Between a robot's base and torso there is a visible gap. This part closes the base's top opening there. It stays in place while the base covers slide out forward and backward below it.

Datum: the middle of a black plastic tray, 172 x 70 mm with 24 mm corners, whose underside carries this part.
- The covers' top edge lies 2 mm below that underside.
- Their opening is 166 x 82 mm with 20 mm corners, centred 10 mm ahead, and runs forward at 84 mm width round a scanner.
- The scanner is 76 mm across, 76 mm ahead. Its beam starts 1 mm above the tray's underside.
- Two hexagon pillars, 8.1 mm over corners, pass up at x ±76.
- Cables and the robot's steel post, 76 x 51 mm, rise through a hole of 134 x 61 mm in the tray's floor. The post's head, 130 x 58 mm, passes through it when the tray is lowered into place with this part bonded on.
- White, no load, indoors. 150 a year.

There are 2 mm between tray and covers, so the part is a flat sheet of 1.5 mm ABS, laser-cut and painted. With its glue line it leaves about 0.4 mm for the covers to slide. It is bonded under the tray, because screw heads would catch on them.

The outline is an ellipse, 180 mm wide and 220 long, centred 17 mm ahead of the tray. It laps the covers' opening by at least 3 mm all round, and by 9 mm in front of the scanner. Because it stays below the tray's underside, it is also below the beam.

The scanner's hole is 78 mm, a 1 mm gap all round. The cable hole, 134 x 62 mm, follows the tray's. A bridge of 6 mm stays between the two holes: a 38 mm slot joining them would leave the base open between scanner and tray, 38 mm wide and 3 to 8 mm from front to back. The pillars pass through 9 mm holes.

CAD program (build123d, mm):

```python
"""Base cap. Bonded under the tray; the covers slide in beneath it.

The origin lies 30 mm ahead of the tray's middle, on the cap's underside; -y points forward.
"""

from build123d import *

SIDES = (-1, 1)
SPINE_Y = 30  # the tray's middle
SCANNER_Y = -46
SCANNER_D = 76
CAP, CAP_Y, CAP_T = (180, 220), 13, 1.5
CORE_SCREW_X = 76
PILLAR_HOLE = 9
WAIST_OPENING = (134, 62)


def on(place, points, height=0, flip=False):
    """Places at points of a face, upright or upside down."""
    return [place * Location((x, y, height), (180 * flip, 0, 0)) for x, y in points]


def holes(points, diameter, place=Location(), depth=None, point=False):
    """Cuts holes in the piece being built: down from the place to a depth, or through a wall there."""
    with Locations(*on(place, points)):
        if depth is None:
            Cylinder(diameter / 2, 20, mode=Mode.SUBTRACT)
        else:
            Cylinder(diameter / 2, depth, align=(Align.CENTER, Align.CENTER, Align.MAX), mode=Mode.SUBTRACT)
    if point:
        with Locations(*on(place, points, -depth, flip=True)):
            Cone(diameter / 2, 0, 0.3 * diameter, align=STANDING, mode=Mode.SUBTRACT)


STANDING = (Align.CENTER, Align.CENTER, Align.MIN)
CORE_SCREWS = [(side * CORE_SCREW_X, SPINE_Y) for side in SIDES]

with BuildPart() as cap:
    with BuildSketch():
        with Locations((0, CAP_Y)):
            Ellipse(CAP[0] / 2, CAP[1] / 2)
        with Locations((0, SPINE_Y)):
            RectangleRounded(*WAIST_OPENING, 5, mode=Mode.SUBTRACT)
        with Locations((0, SCANNER_Y)):
            Circle(SCANNER_D / 2 + 1, mode=Mode.SUBTRACT)  # a bridge of 6 stays behind it
    extrude(amount=CAP_T)
    holes(CORE_SCREWS, PILLAR_HOLE)

result = cap.part
```
